- Joins a vacuum hose to the tail of a hollow sliding rod, and stops the rod's outward stroke.
- Datum: the face towards the rod. It strikes the end of a tube, 13.96 mm outside with a 10 mm hole, at every stroke.
- The rod enters from the datum: 7 mm neck to 1.8 mm deep with a 7 × 1 O-ring, M8 × 0.75 to 7.3 mm, then a 6.9 mm nose to 8.4 mm. The nose must seat at 4 N m.
- At the far end a male G1/8 hose fitting needs 8 mm of full thread and seals on the end face.
- The airway is at least 3 mm, under 60 kPa of vacuum.
- It has to pass a 14 mm bore at assembly, and come off with a spanner for service.
- Total length under 25 mm. 1,500 a year.

A spanner has to grip it and a 14 mm bore has to pass it. Hexagon bar of 12 mm across flats does both, at 13.7 mm over its rounded corners. Its flats reach beyond the tube's 10 mm hole, so the datum face serves as the stop.

From that face come an 8.6 mm seal bore, which squeezes the O-ring by 20%, the M8 × 0.75 thread and a flat floor at 8.4 mm for the rod's nose. The G1/8 port is drilled 9.4 mm from the other end. In a length of 20 mm that leaves a 2.2 mm web, pierced by the 3.5 mm airway.

The compromise is the hose end. G1/8 in a 12 mm hexagon leaves a wall of 1.1 mm at the flats and a sealing land 1 mm wide, so the hose fitting should have a captive O-ring.

It is turned from both ends in 6061-T6 and anodised.

CAD program (FreeCAD, mm):

```python
"""Rear port."""

import math
import FreeCAD as App
import Part
from FreeCAD import Vector

EDGE = 0.3
BROKEN_EDGE = 0.1
G18 = 9.73
G18_DRILL = 8.8
G18_DEPTH, G18_DRILL_DEPTH = 8, 9.4
GLAND_H = 0.8
GLAND_L = 1.5
HEX_AF = 12
HEX_FACE_D = 12.4
HEX_CORNER_R = 0.5
STUD = 8
STUD_DRILL = 7.25
STUD_L = 5.5
STUD_NECK_D = 7
STUD_NOSE_L = 1.1
STUD_SEAL_BORE, STUD_SEAL_DEPTH = STUD_NECK_D + 2 * GLAND_H, EDGE + GLAND_L
STUD_END = -STUD_SEAL_DEPTH - STUD_L
ROD_END = STUD_END - STUD_NOSE_L
AIR_D = 3.5
PORT_L = 20


def half_section(corners):
    """The section of a round piece, from corners (radius, z)."""
    points = [Vector(r, 0, z) for r, z in corners]
    return Part.Face(Part.makePolygon(points + points[:1]))


def hexagon(af, z0, z1, face_d):
    """A length of hexagon bar whose corners are chamfered at 30 degrees, down to face_d."""
    drop = (af - face_d / 2) * math.tan(math.radians(30))
    corner_r = af / 2 / math.cos(math.radians(30))
    points = []
    for i in range(6):
        angle = math.radians(60 * i)
        points.append(Vector(corner_r * math.cos(angle), corner_r * math.sin(angle), z0))
    section = Part.Face(Part.makePolygon(points + points[:1]))
    bar = section.extrude(Vector(0, 0, z1 - z0))
    upright = [e for e in bar.Edges if abs(e.CenterOfMass.z - (z0 + z1) / 2) < 1e-6]
    bar = bar.makeFillet(HEX_CORNER_R, upright)
    for z, inward in ((z0, drop), (z1, -drop)):
        corner = half_section([(face_d / 2, z), (af, z), (af, z + inward)])
        bar = bar.cut(corner.revolve(Vector(0, 0, 0), Vector(0, 0, 1), 360))
    return bar


port = hexagon(HEX_AF, -PORT_L, 0, HEX_FACE_D)

down = Vector(0, 0, -1)
top = Vector(0, 0, 0)
bottom = Vector(0, 0, -PORT_L)

holes = [
    # The O-ring's bore, the thread for the rod's stud, and a flat floor on which its nose seats
    Part.makeCylinder(STUD_SEAL_BORE / 2, STUD_SEAL_DEPTH, top, down),
    Part.makeCone(STUD_SEAL_BORE / 2 + EDGE, STUD_SEAL_BORE / 2, EDGE, top, down),
    Part.makeCylinder(STUD / 2, -STUD_END, top, down),
    Part.makeCylinder(STUD_DRILL / 2, -ROD_END, top, down),
    Part.makeCylinder(AIR_D / 2, PORT_L, top, down),
    # G1/8 for the hose's fitting, whose ring seals on the end face
    Part.makeCylinder(G18 / 2, G18_DEPTH, bottom),
    Part.makeCone(G18 / 2 + BROKEN_EDGE, G18 / 2, BROKEN_EDGE, bottom),
    Part.makeCylinder(G18_DRILL / 2, G18_DRILL_DEPTH, bottom),
]
for hole in holes:
    port = port.cut(hole)

result = port.removeSplitter()
Part.show(result)
```
